Rim of a drone's cargo pod, under its hinged lid. Heights from the ground, x and y from the pod's centre.

- Bonds inside the pod's thin wall, which ends at z 659; a notch 120 wide at -x, from z 635, is free for the hinge.
- Opening at least 276 x 300.
- Flat land at z 656.5 for a gasket 4 wide, inner edge 290 x 324.
- Lid's catch hooks under the rim at x 141, z 654.5.
- Hinge: 3 mm pins at x -161, z 663; the lid's knuckles fill y ±30 to ±50.
- Two 3 mm cords limit the lid, tied at x -52, z 648.5, one at each end.
- Lock servo, case 40 x 20: flange on x 77, screws at y 145 and 155, z 582 and 630. The lid may pull it upward with 60 N.
- A 3 mm release rod enters from +y at x 59.5, z 639, and must be guided.
- Rain; 40 a year.

Everything that positions the lid belongs on one piece, so hinge, catch, lock and gasket cannot drift apart when the thin pod is bonded. That makes a shape no sheet process gives, and 40 a year does not pay for a mould. It is sintered PA12, painted with the pod.

The opening is 282 x 316 mm. The land is 2 mm thick at its inner edge, where the catch hooks, and its underside slopes down into a deeper foot that gives the bond to the pod its height.

A block stands in the wall's notch and carries four fixed knuckles, two beside each lid knuckle with 0.3 mm of play. Its face is upright at x -165, but the wall leans outward going down, and its inner face is at x -166.6 at the notch's lower edge. The block alone would leave a slit 1.6 mm wide through which rain runs into the pod. So a flange 2.5 mm thick follows the wall's inner face, reaches 6 mm past the notch below and at both sides, and is bonded there. Each cord has an eye plate with a 4 mm hole, braced at both ends.

The servo hangs on a 3 mm plate with a 2.5 mm cross plate behind it. Together they form a T, so the 60 N is carried in the plates' own planes. A boss 12 mm long on the cross plate guides the release rod. Its hole is 3.5 mm, because in a hole of 3.0 mm a 3 mm rod has no play and binds. The hole in the pod's wall is still 3.0 mm, and the pod's designer is asked to open it to 3.5 mm as well.

The part in FreeCAD (millimetres):

```python
"""Collar. The pod's rim: land for the gasket, lip for the catch, eyes for the lid's cords, the latch's bracket and the fixed half of the hinge."""

import math
import FreeCAD as App
import Part
from FreeCAD import Vector

X, Y, UP, DOWN = Vector(1, 0, 0), Vector(0, 1, 0), Vector(0, 0, 1), Vector(0, 0, -1)
SIDES = (-1, 1)
BOND = 0.15  # glue line
PILOT = {2.2: 1.7, 2.9: 2.3}  # pilot holes of thread-forming screws
QUARTER = (0, 15, 27, 36, 41.5, 45, 48.5, 54, 63, 75, 90)
POD = ((343, 76, 76, 2), (343, 90, 90, 2), (354, 106, 110, 2.15), (371, 130, 146, 2.7), (390, 161, 184, 3.4), (412, 188, 213, 3.9),
       (437, 203, 226, 4.4), (470, 204, 226, 4.5), (515, 199, 221, 4.5), (565, 190, 211, 4.5), (612, 177, 196, 4.5),
       (648, 163, 181, 4.5), (674, 149, 165, 4.5), (692, 131, 145, 4.2), (701, 108, 119, 3.7), (703.5, 84, 90, 2.8), (703.5, 64, 64, 2))
SERVO_W = 20
SERVO_BODY = (-30, 10)
SERVO_LUG = (-9, -6.5)
SERVO_HOLES = [(x, s * 5) for x in (-34, 14) for s in SIDES]
POD_SEAM = 659
POD_WALL = 1.1
OPENING, LAND_Z, LAND_T, COLLAR_Z, COLLAR_FOOT = (141, 158), 656.5, 2, 645, (159.7, 177.3)
CORD_X = -52
CORD_D = 3
EYE_L = 32
COLLAR_EYE = (152, 158.5, 648.5)
HINGE_X = -161
HINGE_Z = 663
HINGE_R = 4
HINGE_W = 120
HINGE_NOTCH_Z = 635
HINGE_LAP, HINGE_LAP_T = 6, 2.5  # reach and thickness of the flange that seals the hinge's notch
KNUCKLE = (30, 50)
LATCH_X = 68
LATCH_Y = 150
LATCH_Z = 616
HOOK_T = 3
HORN_H = 7
HOOK_X = LATCH_X - HORN_H - HOOK_T / 2
RELEASE_Z, RELEASE_D = LATCH_Z + 23, 3.5  # under a tamper seal: with a flat battery, a 3 mm rod through this hole pushes the hook open


def block(x, y, z):
    """A box between three pairs of limits."""
    return Part.makeBox(*(abs(b - a) for a, b in (x, y, z)), Vector(min(x), min(y), min(z)))


def across(width):
    return -width / 2, width / 2


def bosses(points, way, d, length):
    """Cylinders that start at the points and run along way."""
    return [Part.makeCylinder(d / 2, length, Vector(*p), way) for p in points]


def prism(points, way):
    """A polygon drawn out along way."""
    points = [Vector(*p) for p in points]
    return Part.Face(Part.makePolygon(points + points[:1])).extrude(way)


def level(points, z):
    return [(x, y, z) for x, y in points]


def faired(rows, steps=2):
    """Rows along the cubic B-spline that the control rows span."""
    rows = [(z, a, b, 1 / n) for z, a, b, n in rows]
    beyond = lambda end, inner: tuple(2 * u - v for u, v in zip(end, inner))
    rows = [beyond(rows[0], rows[1]), *rows, beyond(rows[-1], rows[-2])]
    out = []
    for k in range(steps * (len(rows) - 3) + 1):
        span = min(k // steps, len(rows) - 4)
        t = k / steps - span
        weights = ((1 - t) ** 3, 3 * t ** 3 - 6 * t * t + 4, -3 * t ** 3 + 3 * t * t + 3 * t + 1, t ** 3)
        z, a, b, m = (sum(w * v for w, v in zip(weights, column)) / 6 for column in zip(*rows[span:span + 4]))
        out.append((z, a, b, 1 / m))
    return out


def spot(row, angle):
    z, a, b, n = row
    c, s = math.cos(math.radians(angle)), math.sin(math.radians(angle))
    r = (abs(c) ** n + abs(s) ** n) ** (-1 / n)
    return Vector(a * r * c, b * r * s, z)


def loop(points):
    """A closed, doubly symmetric curve through the points of one quarter."""
    curve = Part.BSplineCurve()
    curve.interpolate(Points=points, InitialTangent=Vector(0, 1, 0), FinalTangent=Vector(-1, 0, 0),
                      Parameters=[float(angle) for angle in QUARTER])
    quarter = curve.toShape()
    half = [quarter, quarter.mirror(Vector(0, 0, 0), X)]
    return Part.Wire([*half, *(edge.rotated(Vector(0, 0, 0), UP, 180) for edge in half)])


def plan(a, b, n=4.5, z=0):
    """The pod's rounded outline as a flat face."""
    return Part.Face(loop([spot((z, a, b, n), angle) for angle in QUARTER]))


def skin(rows, inset, low, high):
    """The solid inside a skin, set in by inset, and cut off at the heights given."""
    rows, sections = faired(rows), []
    first = max([k - 2 for k, row in enumerate(rows) if row[0] < low and k > 2], default=0)
    last = min([k + 2 for k, row in enumerate(rows[:-2]) if row[0] > high], default=len(rows) - 1)
    for k in range(first, last + 1):
        row, below, above = rows[k], rows[max(k - 1, 0)], rows[min(k + 1, len(rows) - 1)]
        normal = lambda a: (spot(row, a + 0.1) - spot(row, a - 0.1)).cross(spot(above, a) - spot(below, a)).normalize()
        points = [spot(row, a) - normal(a) * inset for a in QUARTER]
        if k in (first, last):
            points = [Vector(p.x, p.y, points[0].z) for p in points]
        sections.append(loop(points))
    body = Part.makeLoft(sections, True, False, False, 8)
    return body.common(block(across(600), across(600), (low, high)))


def servo_mount():
    """Bosses, and the window, notch for the lead, and pilot holes to cut, for a servo whose lugs bear on z = 0."""
    lugs = bosses(level(SERVO_HOLES, 0), DOWN, 7, 8)
    cuts = [
        block((SERVO_BODY[0] - 0.3, SERVO_BODY[1] + 0.3), across(SERVO_W + 0.6), (-10, 1)),
        block((SERVO_BODY[1], SERVO_BODY[1] + 6), across(4.4), (-10, 1)),
        *bosses(level(SERVO_HOLES, 0), DOWN, PILOT[2.9], 8),
    ]
    return lugs, cuts


def hinge_prism():  # the notch in the pod's rim that the hinge block stands in
    notch = block((-250, -145), across(HINGE_W), (HINGE_NOTCH_Z, HINGE_NOTCH_Z + 40))
    return notch.makeFillet(5, [e for e in notch.Edges if e.BoundBox.XLength > 100])


LAP_INSET = POD_WALL + BOND
PIN_SPAN = (KNUCKLE[0] - 10, HINGE_W / 2)
HINGE_FACE = HINGE_X - HINGE_R
LATCH_PLANE = App.Placement(Vector(LATCH_X, LATCH_Y, LATCH_Z), App.Rotation(Y, -90))


def latch_bracket():
    """A T that hangs from the collar with the latch's servo, and guides the release rod."""
    seat, inner, back, foot, top = LATCH_X - SERVO_LUG[0], LATCH_Y - 14, LATCH_Y + 14, LATCH_Z - 39, LAND_Z - 1
    web = prism([(seat, y, z) for y, z in (
        (inner, foot), (back + 2.5, foot), (COLLAR_FOOT[1], COLLAR_Z + 0.5), (back + 6, top), (OPENING[1] - 1, top), (inner, LATCH_Z + 20))], X * 3)
    plate = prism([(x, back, z) for x, z in ((seat, foot), (seat + 3, foot), (seat + 20, top), (seat - 26, top))], Y * 2.5)
    guide = bosses([(HOOK_X, back, RELEASE_Z)], Y, 7, 12)
    rod = bosses([(HOOK_X, back, RELEASE_Z)], Y, RELEASE_D, 12)
    place = (LATCH_PLANE * App.Placement(Vector(0, 0, SERVO_LUG[0]), App.Rotation())).toMatrix()
    lugs, cuts = ([shape.transformed(place) for shape in shapes] for shapes in servo_mount())
    return web.fuse([plate, *guide, *lugs]).removeSplitter().cut([*rod, *cuts])


collar = skin(POD, LAP_INSET, HINGE_NOTCH_Z - HINGE_LAP, LAND_Z)
under = (HINGE_NOTCH_Z - HINGE_LAP - 1, COLLAR_Z)  # between these heights only the flange round the hinge's notch is left
collar = collar.cut(skin(POD, LAP_INSET + HINGE_LAP_T, *under))
collar = collar.cut(block((-100, 200), across(400), under))
for s in SIDES:
    collar = collar.cut(block((-200, -90), (s * (HINGE_W / 2 + HINGE_LAP), s * 200), under))
collar = collar.cut(plan(*OPENING, z=COLLAR_Z).extrude(UP * 20))
slope = [plan(*COLLAR_FOOT, z=COLLAR_Z), plan(OPENING[0] + 11, OPENING[1] + 11, z=LAND_Z - LAND_T)]
collar = collar.cut(Part.makeLoft([face.OuterWire for face in slope], True, True))

hinge = prism([(x, -HINGE_W / 2, z) for x, z in (
    (HINGE_FACE, HINGE_NOTCH_Z), (HINGE_FACE + 3, HINGE_NOTCH_Z), (-151, LAND_Z - 1), (-151, POD_SEAM - 0.2), (HINGE_FACE, POD_SEAM - 0.2))], Y * HINGE_W)
collar = collar.fuse(hinge.common(hinge_prism())).removeSplitter()
for s in SIDES:
    for span in ((PIN_SPAN[0], KNUCKLE[0] - 0.3), (KNUCKLE[1] + 0.3, PIN_SPAN[1])):
        knuckle = bosses([(HINGE_X, s * span[0], HINGE_Z)], Y * s, 2 * HINGE_R, span[1] - span[0])[0]
        knuckle = knuckle.fuse(block((HINGE_FACE, HINGE_X + HINGE_R), (s * span[0], s * span[1]), (POD_SEAM - 1, HINGE_Z)))
        collar = collar.fuse(knuckle).removeSplitter()
collar = collar.cut(bosses([(HINGE_X, -HINGE_W, HINGE_Z)], Y, 3.1, 2 * HINGE_W))

inner, outer, height = COLLAR_EYE
for s in SIDES:
    collar = collar.fuse(block((CORD_X - EYE_L / 2, CORD_X + EYE_L / 2), (s * inner, s * outer), (COLLAR_Z - 2, LAND_Z)))
    for end in SIDES:
        x = CORD_X + end * (EYE_L / 2 - 2) - 2
        collar = collar.fuse(prism([
            (x, s * inner, COLLAR_Z), (x, s * (COLLAR_FOOT[1] + 0.3), COLLAR_Z), (x, s * 170, LAND_Z - 1.4), (x, s * inner, LAND_Z - 1.4)], X * 4))
    collar = collar.removeSplitter()
    collar = collar.cut(bosses([(CORD_X, s * inner, height)], Y * s, CORD_D + 1, outer - inner))
collar = collar.fuse(latch_bracket()).removeSplitter()

result = collar
Part.show(result)
```
